Each half of our digging auger is a stainless 304 tube, 159 mm outside with a 2 mm wall, carried only by the drive inside it. You are designing the piece that joins tube to drive. The drive's flange is 65 mm across, with a pilot 28 mm in diameter and 4 mm high, and six M8 threads on a 50 mm circle.

A 5 mm pin stands 6 mm out of the flange on a 27 mm radius. On the left drive it is 22° to one side of a thread, on the right drive 22° to the other. A half fitted on the wrong side would throw silt outward, so that must be impossible, preferably with one part number. Torque is 126 N m, 240 N m at peak. It runs flooded with silty fresh water. Quantity: 120 a year.

A flat disc does this, laser-cut from 8 mm stainless 304 so that it welds to the tube without a change of alloy. Its diameter of 154.8 mm slips into the 155 mm bore.

The centre hole is 28.2 mm for the pilot, with six 9 mm holes round it for the M8 screws. If the screws took the whole peak by shear, each would carry 240/(6 x 0.025) = 1600 N, or 25 MPa on the wall of its hole. Eight millimetres is also deeper than the pin stands out, so the pin cannot foul the screw side.

There is one pin hole, 5.5 mm, at 22° from a screw hole. Turned over, the same disc has it on the other side. It is welded in one way up for the left half and the other way up for the right, and neither half can then be screwed to the wrong drive: with the pin in its hole, the screw holes stand 16° off the threads, which is 7 mm.

The disc's shape does not stop a welder from putting it in the wrong way up, and that half would then fit only the wrong drive. So each half is welded, disc and flight, in a jig of its own that copies its drive's flange: the pilot, the pin and, in place of one M8 screw, a fixed 8 mm peg that stands out 6 mm like the pin. The pilot and the pin alone would take the disc either way up, and a loose screw could be left out. Wrong way up, the disc cannot go over both pin and peg, and stands 6 mm off the jig, clear of the 4 mm pilot. The flight lies on two rests, a quarter of a turn apart along its winding. A flight of the other hand misses the second by half its pitch: welded on, it would throw silt outward even with the disc the right way up. The jigs are the welder's tools, so the model below has only the disc.

The part in build123d (millimetres):

```python
"""Hub disc. Welded in one way up on the left and the other on the right, so that its pin hole suits one side only.
Each half has its own welding jig, whose pin and peg take the disc one way up only."""

import math
from build123d import *

HUB_BOLT_R = 25
PILOT_D = 28
HAND_PIN, HAND_PIN_R, HAND_PIN_TURN = (5, 12), 27, 22  # lets an auger half on at its own side only
CORE_D = 159
CORE_WALL = 2
DISC_T = 8
THREAD = {3: (0.5, 3.4, 2.5), 4: (0.7, 4.5, 3), 5: (0.8, 5.5, 4), 6: (1, 6.6, 5), 8: (1.25, 9, 6), 10: (1.5, 11, 8), 12: (1.5, 13, 10), 16: (1.5, 17, 14), 20: (1.5, 21, 17), 24: (1.5, 25, 19)}


def sin(angle):
    return math.sin(math.radians(angle))


def cos(angle):
    return math.cos(math.radians(angle))


def polar(radius, angle, centre=(0, 0)):
    return centre[0] + radius * cos(angle), centre[1] + radius * sin(angle)


def ring(radius, count, turn=0):
    return [polar(radius, turn + 360 * k / count) for k in range(count)]


class Holes(BaseSketchObject):
    """Round holes of one diameter in a sketch."""

    def __init__(self, d, spots):
        super().__init__(Compound([Pos(*spot) * Face(Wire.make_circle(d / 2)) for spot in spots]), align=None, mode=Mode.SUBTRACT)


def clear(size):
    return THREAD[size][1]


def lift(where, z):
    return where * Pos(0, 0, z)


def flip(where, z=0):
    return where * Location((0, 0, z), (180, 0, 0))


def spots(where, points, z=0, under=False):
    return [(flip if under else lift)(where * Pos(*point), z) for point in points]


with BuildPart() as disc:
    with BuildSketch():
        Circle(CORE_D / 2 - CORE_WALL - 0.1)
        Holes(PILOT_D + 0.2, [(0, 0)])
        Holes(clear(8), ring(HUB_BOLT_R, 6))
        Holes(HAND_PIN[0] + 0.5, [polar(HAND_PIN_R, HAND_PIN_TURN)])
    extrude(amount=DISC_T)

result = disc.part
```
